Five of the lathe's feed drives need a support for the far end of the ball screw: 200 a year. Measure from the screw's axis. The sole stands 50 mm below it in a milled channel 150.08 mm wide, whose sides line the support up. The bearing pair is 25 × 62 × 30 mm.

A locknut on the screw's outer end stretches the screw by 0.04 mm a metre, and this support takes the pull. On the 40 mm screw that is 210,000 × 0.00004 × 1,257 = 10.6 kN toward the motor. A 4 kN cut comes on top, so allow 15 kN.

The screw passes out through the inner side, where a rubber stop ring with a 48 mm plug end is pressed in. A slide passes 47 mm above the axis. Expect way oil and some coolant.

The locknut's pull needs a shoulder to work against. The bore is therefore 61.99 mm for the 30 mm of the bearings, then 48 mm through the last 12 mm. The outer rings bear on that step: 15,000 N on π/4 × (62² − 48²) = 1,209 mm² is 12 MPa. Since the pull keeps the bearings home, the outer end needs no cap. The 48 mm bore also clears the screw and holds the stop ring.

It is milled from C45 flat bar, with sole, sides and seat in one holding, so the axis stays true to the channel. The foot is 150 mm wide, which leaves 0.04 mm a side.

Two M12 screws sit midway along the 42 mm sole. Tipping puts 15,000 × 50 / 21 / 2 = 18 kN on each, or 212 MPa on 84 mm². Along the channel only friction holds the support. At a coefficient of 0.15, class 8.8 screws at 42 kN each hold 2 × 42 × 0.15 = 12.6 kN, and the 15 kN would shift it. The screws must therefore be class 12.9, tightened to 130 N m with the sole wiped dry: 65 kN each holds 19.5 kN. The top is 45 mm above the axis, 2 mm under the slide.

CAD program (CadQuery, mm):

```python
"""Tail support. The screw's own shoulder stands clear of the bearing, so the locknut stretches the screw, 0.04 a metre, against the shoulder in this bore."""

import cadquery as cq

PRESS = 0.02
LEAD_IN = 1
FEED_HEIGHT = 50
FEED_BEARING = 62
FEED_BEARING_WIDTH = 30
FEED_CAP = 12
FEED_FOOT = 75
FOOT_THICK = 22
BUFFER_SEAT = 48

CLEARANCE = {12: 13.5}
COUNTERBORE = {12: 20}


def mirrored(half):
    return [*half, *[(-x, *rest) for x, *rest in reversed(half)]]


def bearing_block(foot=FEED_FOOT, sole=-FEED_HEIGHT, top=FOOT_THICK - FEED_HEIGHT):
    """Corners as (x, y, radius)."""
    return mirrored([(foot, sole, 1), (foot, top, 3), (45, top, 9), (45, 45, 14)])


# Block with rounded corners
corners = bearing_block()
support = (
    cq.Workplane("XY", origin=(0, 0, -FEED_CAP))
    .polyline([(x, y) for x, y, r in corners])
    .close()
    .extrude(FEED_CAP + FEED_BEARING_WIDTH)
)
middle = (FEED_BEARING_WIDTH - FEED_CAP) / 2
for x, y, r in corners:
    support = support.edges(cq.selectors.NearestToPointSelector((x, y, middle))).fillet(r)

# Bearing seat and buffer seat in line, behind a lead-in
support = (
    support.faces(">Z")
    .workplane(origin=(0, 0, 0))
    .cboreHole(BUFFER_SEAT, FEED_BEARING - PRESS / 2, FEED_BEARING_WIDTH)
    .faces(">Z")
    .edges(cq.selectors.RadiusNthSelector(-1))
    .chamfer(LEAD_IN)
)

# Foot screws M12x40; the room for their heads cuts into the fillets above the foot
HEAD_ROOM = 10
support = (
    support.copyWorkplane(cq.Workplane("ZX", origin=(0, FOOT_THICK - FEED_HEIGHT + HEAD_ROOM, 9)))
    .pushPoints([(0, -58), (0, 58)])
    .cboreHole(CLEARANCE[12], COUNTERBORE[12], HEAD_ROOM)
)

result = support
```
